Each model excavator has two hinges of the same form, and this pin makes the bearing in both. That is 8,000 pins a year.

A hinge is three wooden sticks side by side. The outer two are 10 mm thick with 5.0 mm holes and hold the pin still. The middle one is 9.5 mm thick with a 5.3 mm hole and turns on it, in a 10 mm gap. Across the outer faces the stack measures 30 mm. A soft ring, 4 mm long, is pushed over each end of the pin by hand to keep it in, and each needs a little pin showing beyond it.

The worst push puts 33 N on the middle stick. Pupils fit the pin with a thumb and no tools, and may take it out again for repairs.

Thirty millimetres of sticks and two 4 mm rings need 38 mm. I make the pin 42, which leaves 2 mm showing past each ring, enough to see that the ring is fully on and to push the pin back out.

Standard 5 mm beech rod suits the holes: a thumb push in the outer sticks and 0.3 mm of running clearance in the middle one. Beech is harder than the softwoods such sticks are usually made of, so the pin wears slowly.

Even if the pin were held only at the outer faces and loaded in the middle, it would see 33 x 30 / 4 = 248 N mm. On a section of 12.3 mm³ that is 20 MPa, well within beech.

The rod is sawn to length and both ends are faced and chamfered 0.3 mm, so that the pin finds the holes and the rings slide on. The two ends are alike, so it goes in either way round.

The part in CadQuery (millimetres):

```python
"""Pivot dowel."""

import cadquery as cq

DOWEL_D = 5
LEAD_IN = 0.3  # at the mouths of dowel holes and on the ends of dowels
PIVOT_DOWEL_L = 42
length = PIVOT_DOWEL_L

result = (
    cq.Workplane("XY")
    .workplane(offset=-length / 2)
    .circle(DOWEL_D / 2)
    .extrude(length)
    .faces("<Z or >Z")
    .edges()
    .chamfer(LEAD_IN)
)
```
